One wheel has to serve five places on a toy robot of about 390 g.

Four run on the floor, pushed by hand on cross-shaped shafts: 5.4 mm over the arms, arms 2 mm thick. The rear shafts' cross ends are 9.6 mm long. They turn at 100 rpm unloaded, and a jammed wheel may take the whole stall torque of 45 mN m. A gear case reaches 12 mm below the rear axle and must clear the floor by 5 mm.

The fifth hangs from a pin, 8 mm off its own centre, and swings. The pin is split, 5.76 mm across. A 6.9 mm collar stands 0.8 mm out of the mounting face. Its 6.4 mm barbs begin 8.65 mm from that face, and it ends at 9.8 mm.

No fit may need more than 30 N. Yearly need: 500,000.

The gear case sets the size: 12 mm plus 5 mm asks for a radius above 17 mm, so the wheel is 36 mm across. It is 9.6 mm wide, like the shaft's end.

It is moulded in ABS, with a split ring for the groove round the rim. Pockets from both faces leave a 1.6 mm web, and the groove brings the rim down to about 1.5 mm at its floor. Beside the groove the rim stays thick, 4.9 mm from pocket to crest: it cools last there and may sink. So the gate goes into a scallop, where it feeds the thick rim directly and its scar lies below the face, and the moulder holds the pressure until the gate freezes.

The middle hole is a cross whose arms are 0.1 mm wider than the shaft's, and they carry the torque. Two short pads, 0.08 mm tight over two of the shaft's tips, hold the wheel on; I estimate 25 N. One bar of the cross runs on to 11.3 mm, so that the pads can spring apart.

Four holes of 5.68 mm lie 8 mm from the centre. Each has a recess of 7.2 × 0.9 mm at both faces: one takes the pin's collar, the other its barbs. Twenty scallops mark each face.

The model, in FreeCAD:

```python
"""Wheel, about its centre, with its axle along z. Either face, at z = 4.8 or -4.8, can lie on the pin's mounting face."""

import math
import FreeCAD as App
import Part
from FreeCAD import Vector

DRAFT = 0.6  # degrees
LEAD_IN = 0.3
HOLE_D = 5.68  # at its waist
RECESS_D = 7.2
RECESS_DEPTH = 0.9
CROSS = 5.4  # over the arms of a cross axle
CROSS_ARM = 2
CROSS_TIP_R = 0.6
CROSS_ROOT_R = 0.4
CROSS_PLAY = 0.1  # the cross hole's arms are this much wider than the axle's, with as much room at its tips
CROSS_GRIP = 0.08  # but for two pads, which are this much closer than two of its tips and spring apart
WHEEL_PAD = 1  # length along the axle: the wheel goes on with about 25 N
PAD_RAMP = 1
WHEEL_D = 36
WHEEL_W = 9.6
WHEEL_FACE_R = 15.3
WHEEL_CREST = 2.6  # from the middle plane
WHEEL_GROOVE_R = 14.6
WHEEL_HOLE_R = 8
WHEEL_POCKET = (4.6, 13.1)  # from each centre line, and outer radius
WHEEL_POCKET_R = 0.8
WHEEL_WEB = 1.6
WHEEL_SLIT = 11.2  # one bar of the cross hole runs on to this length
SCALLOPS = 20
SCALLOP_AT = 16.8
SCALLOP_R = 4
SCALLOP_DEPTH = 1.1
LEAN = math.tan(math.radians(DRAFT))
ORIGIN = Vector(0, 0, 0)
Z = Vector(0, 0, 1)


def post(places, d, tip, root, lean=LEAN):
    """Round bosses or cored holes along z: d across at the tip, wider by their draft at the root."""
    length = abs(root - tip)
    way = Vector(0, 0, 1 if root > tip else -1)
    if lean:
        return [Part.makeCone(d / 2, d / 2 + lean * length, length, Vector(x, y, tip), way) for x, y in places]
    return [Part.makeCylinder(d / 2, length, Vector(x, y, tip), way) for x, y in places]


def bore(places, d, start, end):
    """Plain holes along z."""
    return post(places, d, start, end, 0)


def lead_in(places, d, mouth, way):
    """Chamfers the mouths of holes that open toward way along z."""
    return post(places, d - 0.2, mouth - way * (LEAD_IN + 0.1), mouth, 1)


def drafted(arcs, bottom, height):
    """A core that widens upward by its draft.

    Its outline runs counterclockwise through arcs (x, y, radius, start angle, end angle), with lines between them.
    """
    wires = []
    for z, grow in ((bottom, 0), (bottom + height, LEAN * height)):
        points = []
        for x, y, radius, start, end in arcs:
            radius += grow if end > start else -grow
            angles = [math.radians(a) for a in (start, (start + end) / 2, end)]
            points.append([Vector(x + radius * math.cos(a), y + radius * math.sin(a), z) for a in angles])
        edges = []
        for arc, following in zip(points, points[1:] + points[:1]):
            edges.append(Part.Arc(*arc).toShape())
            if arc[2].distanceToPoint(following[0]) > 1e-5:
                edges.append(Part.makeLine(arc[2], following[0]))
        wires.append(Part.Wire(edges))
    return Part.makeLoft(wires, True, True)


def cross_section(larger=0, long=CROSS):
    """The section of a cross axle, or of a hole for it, whose bar along x may run on."""
    arm = (CROSS_ARM + larger) / 2
    side = arm - CROSS_TIP_R
    end_x = (long + larger) / 2 - CROSS_TIP_R
    end_y = CROSS / 2 + larger - CROSS_TIP_R
    root = arm + CROSS_ROOT_R
    half = [
        (end_x, side, CROSS_TIP_R, 0, 90),
        (root, root, CROSS_ROOT_R, 270, 180),
        (side, end_y, CROSS_TIP_R, 0, 90),
        (-side, end_y, CROSS_TIP_R, 90, 180),
        (-root, root, CROSS_ROOT_R, 0, -90),
        (-end_x, side, CROSS_TIP_R, 90, 180),
    ]
    return half + [(-x, -y, radius, start + 180, end + 180) for x, y, radius, start, end in half]


def grip_pads(length):
    """Two ramped pads in a cross hole, which bear on the axle's tips along y."""
    tip, land = (CROSS - CROSS_GRIP) / 2, length / 2
    x = CROSS_ARM / 2 + CROSS_PLAY
    outline = [(tip + 0.3, -land - PAD_RAMP), (tip + 0.3, land + PAD_RAMP), (tip, land), (tip, -land)]
    profile = Part.makePolygon([Vector(-x, y, z) for y, z in outline + outline[:1]])
    pad = Part.Face(profile).extrude(Vector(2 * x, 0, 0))
    return [pad, pad.mirror(ORIGIN, Vector(0, 1, 0))]


r, face = WHEEL_D / 2, WHEEL_W / 2
crest_top = Vector(r - 0.4, 0, WHEEL_CREST + 0.7)
crest_bottom = Vector(r - 0.4, 0, WHEEL_CREST - 0.7)
profile = Part.Wire([
    Part.makeLine(Vector(WHEEL_GROOVE_R, 0, 0), ORIGIN),
    Part.makeLine(ORIGIN, Vector(0, 0, face)),
    Part.makeLine(Vector(0, 0, face), Vector(WHEEL_FACE_R, 0, face)),
    Part.makeLine(Vector(WHEEL_FACE_R, 0, face), crest_top),
    Part.Arc(crest_top, Vector(r, 0, WHEEL_CREST), crest_bottom).toShape(),
    Part.makeLine(crest_bottom, Vector(WHEEL_GROOVE_R, 0, 0.7)),
    Part.makeLine(Vector(WHEEL_GROOVE_R, 0, 0.7), Vector(WHEEL_GROOVE_R, 0, 0)),
])
body = Part.Face(profile).revolve(ORIGIN, Z, 360)

# The spheres' poles and seams lie clear of the wheel
scallop = Part.makeSphere(SCALLOP_R).rotated(ORIGIN, Vector(0, 1, 0), -90)
scallop = scallop.translated(Vector(SCALLOP_AT, 0, face - SCALLOP_DEPTH + SCALLOP_R))
body = body.cut([scallop.rotated(ORIGIN, Z, (i + 0.5) * 360 / SCALLOPS) for i in range(SCALLOPS)])

near = WHEEL_POCKET[0] + WHEEL_POCKET_R
far = math.sqrt((WHEEL_POCKET[1] - WHEEL_POCKET_R) ** 2 - near**2)
turn = math.degrees(math.atan2(near, far))
pocket = drafted(
    [
        (near, near, WHEEL_POCKET_R, 180, 270),
        (far, near, WHEEL_POCKET_R, 270, 360 + turn),
        (0, 0, WHEEL_POCKET[1], turn, 90 - turn),
        (near, far, WHEEL_POCKET_R, 90 - turn, 180),
    ],
    WHEEL_WEB / 2,
    face,
)
body = body.cut([pocket.rotated(ORIGIN, Z, angle) for angle in (0, 90, 180, 270)])

holes = [(WHEEL_HOLE_R, 0), (0, WHEEL_HOLE_R), (-WHEEL_HOLE_R, 0), (0, -WHEEL_HOLE_R)]
body = body.cut(post(holes, HOLE_D, 0, face))
body = body.cut(bore(holes, RECESS_D, face - RECESS_DEPTH, face))
cross = drafted(cross_section(CROSS_PLAY, WHEEL_SLIT), 0, face)
body = body.cut(cross.rotated(ORIGIN, Z, -45))
body = body.cut(lead_in([(0, 0)], CROSS, face, 1))
body = body.fuse(body.mirror(ORIGIN, Z)).removeSplitter()
body = body.fuse([pad.rotated(ORIGIN, Z, -45) for pad in grip_pads(WHEEL_PAD)]).removeSplitter()

result = body
Part.show(result)
```
